- Carries a small camera behind a round window in a robot's face panel.
- Datum: the camera's flat back, on its lens axis. Forward is toward the window.
- Camera: 30 × 30 mm, 20 g, with two M3 threads in its back, 20 mm apart and level with the lens.
- Support: underside of a level plate 44.5 mm above the lens axis. It has two M3 threads, 45 mm apart and 13.5 mm behind the datum.
- The window is 20 mm across, so the lens must sit on its centre.
- Around it: the cargo hood 37 mm behind, cable grommets 69 mm to each side.
- The screws must be reachable with a straight key. Bracket and camera are screwed to the plate on the bench, before it goes over the hood; the face panel comes on later.
- One per robot, 3,000 a year, dry and indoors.

With a 20 g camera strength hardly counts; what matters is that the lens hangs at the right place under the plate. A single right-angle bend in 1.5 mm galvanised sheet does that. It is laser-cut, so hole positions are exact in the flat blank, and it needs no finish afterwards. The lens's height also depends on the bend, which scatters by some 0.2 mm.

The camera's back lies against the front of the upright leg, and its screws come from behind through two 3.4 mm holes. The foot turns backward, away from the camera. Its two holes lie 12 mm behind the leg, so a key passes up beside it.

The strip is 58 mm wide, which leaves 6.5 mm outside the centres of the plate's screws. The same width runs down the leg, so the blank stays a plain rectangle. The leg ends 18 mm below the lens axis, 3 mm past the camera, whose whole back is supported. The clearance in the holes lets the lens shift 0.2 mm up or down and 0.4 mm sideways. The window isn't there yet, so the lens is centred to a gauge on the plate before the screws are tightened.

The part in CadQuery (millimetres):

```python
"""Eye bracket, in the robot's coordinates: X points forward, Z up, and the brief's datum lies at (177.5, 0, 786)."""

import cadquery as cq

CLEARANCE = {3: 3.4, 4: 4.5, 5: 5.5, 6: 6.6}  # ISO 273 medium
BODY_WALL = 3.5
SHOULDER_Z = 862
EYE_Z = 786
VISOR_STAND = 28
ROOF_Z = SHOULDER_Z - BODY_WALL - VISOR_STAND
SHEET_T = 1.5
EYE_BRACKET_X = 176
EYE_BRACKET_HOLES = [(164, 22.5), (164, -22.5)]
EYE_SCREW_PITCH = 20

EYE_BRACKET_PROFILE = [
    (EYE_BRACKET_X - 19, ROOF_Z),
    (EYE_BRACKET_X + SHEET_T, ROOF_Z),
    (EYE_BRACKET_X + SHEET_T, EYE_Z - 18),
    (EYE_BRACKET_X, EYE_Z - 18),
    (EYE_BRACKET_X, ROOF_Z - SHEET_T),
    (EYE_BRACKET_X - 19, ROOF_Z - SHEET_T),
]

# A bent strip with an inside radius of one thickness
bracket = (
    cq.Workplane("XZ")
    .polyline(EYE_BRACKET_PROFILE)
    .close()
    .extrude(58 / 2, both=True)
    .edges(cq.selectors.NearestToPointSelector((EYE_BRACKET_X, 0, ROOF_Z - SHEET_T)))
    .fillet(SHEET_T)
    .edges("|Y and >X and >Z")
    .fillet(2 * SHEET_T)
)

bracket = (
    bracket.copyWorkplane(cq.Workplane("XY", origin=(0, 0, ROOF_Z)))
    .pushPoints(EYE_BRACKET_HOLES)
    .hole(CLEARANCE[3])
    .copyWorkplane(cq.Workplane("YZ", origin=(EYE_BRACKET_X + SHEET_T, 0, EYE_Z)))
    .rarray(EYE_SCREW_PITCH, 1, 2, 1)
    .hole(CLEARANCE[3])
)

result = bracket
```
